- Carries a servo motor's rotor, drives a pulley and turns the encoder disc.
- Datum: the motor's mounting face, z = 0, tip positive.
- Pulley: 14 h6 to z = 30, parallel key 5 × 5 × 20 slid in from the tip, M5 retaining screw.
- Front bearing: bore 15, z = -1.6 to -12.6, inner ring 21.4 mm outside; it must hold the shaft both ways.
- Rotor: pressed on, bore 15 JS6, z = -17.5 to -50.5.
- Rear bearing: bore 12, z = -58 to -66.
- Encoder hub: bore 8 H6, from z = -74, on a shim at z = -79.5, M3 screw.
- 245 N across at z = 25; 74 N either way along; 1.91 N m; 4500 rpm. 20,000 a year.

C45 bar is turned in two chuckings, then the five seats are ground between centres, so bearings, rotor and encoder share one axis. A tapped hole that starts square would give the grinder's centre only an edge of thread to bear on, so each has a 60° cone at its mouth: 6.5 mm across at the tip, which stays 0.7 mm clear of the keyway's floor, and 4.4 mm at the tail, which leaves the 6 mm shim a seat 0.8 mm wide.

A 19.5 mm collar separates bearing and rotor and stops both. It stays inside the bearing's 21.4 mm inner ring, clear of the seal. In front of the bearing a 14.3 mm groove takes a 15 × 1 circlip, which holds against a push. From the collar every step falls toward the tail: 15.02, 14.9, 12, 11 and 7.99 mm. Each part slides freely until it meets its own seat.

The belt bends the front journal with 245 × 0.0321 = 7.9 N m, or 24 MPa at 15 mm. The groove sees 23 MPa, some 70 with its notch, which C45 carries in rotation.

The keyway is 3.05 mm deep and open at the tip. At peak torque the key presses with 1.91 / 0.007 = 273 N, about 5 MPa on its flank.

CAD program (build123d, mm):

```python
"""Shaft. z = 0 lies in the mounting face; the keyway looks toward +y."""

from math import radians, tan
from build123d import *

EDGE = 0.3  # lead-in chamfer
CAST_R = 0.7
FLANGE_L = 12
SHEET_T = 0.8
Z_RETAINER = -2 * SHEET_T
FRONT_BEARING = (15, 35, 11, 21.4, 21.9)  # 6202
REAR_BEARING = (12, 28, 8, 17.1, 17.6)  # 6001
Z_COLLAR = Z_RETAINER - FRONT_BEARING[2]
CLIP_GROOVE_D = 14.3
CLIP_GROOVE_W = 1.1
CLIP_T = 1
Z_GROOVE = Z_RETAINER + CLIP_T + 0.05  # the flank that takes a push on the shaft
FRAME_L = 46
Z_FRAME = -FLANGE_L
Z_BRACKET = Z_FRAME - FRAME_L
LAM_T, LAMS = 0.5, 56
STACK = LAM_T * LAMS
Z_STACK = -20  # its front face
SHAFT_D, SHAFT_OUT, Z_SHOULDER = 14, 30, 3.2  # 14 h6
KEY_W, KEY_DEPTH, KEY_L = 5, 3.05, 20  # for a parallel key 5 x 5 x 20, DIN 6885: 5 N9 wide, 3 to 3.1 deep
TIP_THREAD, TAIL_THREAD = 8, 7  # M5 and M3, their depths
TIP_CENTRE, TAIL_CENTRE = 6.5, 4.4  # across their mouths; they spare the keyway and the shim's seat
FRONT_JOURNAL, REAR_JOURNAL = FRONT_BEARING[0] + 0.005, REAR_BEARING[0] + 0.005  # the middle of k5: 1 to 17 microns tight in their bearings
COLLAR_D, YOKE_SEAT_D, STUB_D = 19.5, 15.02, 7.99
BALANCE_T = 2.5
YOKE_BORE = 15
Z_STUB, Z_TAIL = -73, -79.5
SHAFT_STEPS = [  # diameter, and where it ends, from the tip backward
    (SHAFT_D, Z_SHOULDER),
    (FRONT_JOURNAL, Z_COLLAR),
    (COLLAR_D, Z_STACK + BALANCE_T),
    (YOKE_SEAT_D, Z_STACK - STACK - BALANCE_T - 0.5),
    (YOKE_BORE - 0.1, Z_BRACKET),
    (REAR_JOURNAL, Z_BRACKET - REAR_BEARING[2] - 0.3),
    (11, Z_STUB),
    (STUB_D, Z_TAIL),
]
TIP_CHAMFER = 0.6
PITCH = {2: 0.4, 3: 0.5, 5: 0.8}


def slope(length, angle):
    return length * tan(radians(angle))


def drill_depth(d, thread):
    """A blind tapped hole is drilled three pitches deeper than its thread."""
    return thread + 3 * PITCH[d]


def half_section(points, *rounds):
    """A half section (r, z) to revolve about z; the corners whose numbers follow get a cast fillet."""
    with BuildSketch(Plane.XZ) as s:
        Polygon(*points, align=None)
        for k in rounds:
            fillet(s.vertices().sort_by_distance(points[k])[0], CAST_R)
    return s.sketch


def ring_section(bore, outside, z0, z1, inner=0.0, outer=0.0):
    """A ring's half section, with chamfers on its inner and outer edges."""
    a, b = bore / 2, outside / 2
    points = [(a + inner, z0), (b - outer, z0), (b, z0 + outer), (b, z1 - outer), (b - outer, z1), (a + inner, z1), (a, z1 - inner), (a, z0 + inner)]
    return half_section(list(dict.fromkeys(points)))


def tapped_hole(d, thread, centre):
    """A blind tapped hole below z = 0: a 60 degree centre for grinding, the thread, the tap drill beyond it, and the drill's point."""
    core, deep = (d - PITCH[d]) / 2, drill_depth(d, thread)
    with BuildPart() as p:
        revolve(half_section([(0, 0), (centre / 2, 0), (d / 2, -slope((centre - d) / 2, 60)), (d / 2, -thread), (core, -thread), (core, -deep), (0, -deep - slope(core, 20))]), Axis.Z)
    return p.part


def shaft_profile(stock=None):
    """The shaft's outline (r, z) from tip to tail, with stock on the steps named. Every end that goes into a part is chamfered."""
    radii = [d / 2 + (stock or {}).get(k, 0) for k, (d, _) in enumerate(SHAFT_STEPS)] + [0]
    cut = [EDGE + r - d / 2 for r, (d, _) in zip(radii, SHAFT_STEPS)]
    tip = TIP_CHAMFER + cut[0] - EDGE
    points = [(radii[0] - tip, SHAFT_OUT), (radii[0], SHAFT_OUT - tip)]
    for k, (_, z) in enumerate(SHAFT_STEPS):
        r, after = radii[k], radii[k + 1]
        if 0 < after - r < 2 * EDGE:
            points += [(r, z), (after, z - after + r)]
        elif after > r:
            points += [(r, z), (after - cut[k + 1], z), (after, z - cut[k + 1])]
        elif r - after < EDGE:
            points += [(r, z + 0.5), (after, z)]
        else:
            points += [(r, z + cut[k]), (r - cut[k], z)] + [(after, z)] * (after > 0)
    return points


with BuildPart() as p:
    revolve(half_section([(0, SHAFT_OUT), *shaft_profile(), (0, Z_TAIL)]), Axis.Z)
    revolve(ring_section(CLIP_GROOVE_D, COLLAR_D, Z_GROOVE - CLIP_GROOVE_W, Z_GROOVE), Axis.Z, mode=Mode.SUBTRACT)
    with BuildSketch(Plane.XZ.offset(KEY_DEPTH - SHAFT_D / 2)):
        with Locations((0, SHAFT_OUT)):
            SlotCenterToCenter(2 * KEY_L, KEY_W, rotation=90)
    extrude(amount=-KEY_DEPTH, mode=Mode.SUBTRACT)
    with Locations((0, 0, SHAFT_OUT)):
        add(tapped_hole(5, TIP_THREAD, TIP_CENTRE), mode=Mode.SUBTRACT)
    with Locations(Location((0, 0, Z_TAIL), (180, 0, 0))):
        add(tapped_hole(3, TAIL_THREAD, TAIL_CENTRE), mode=Mode.SUBTRACT)

result = p.part
```
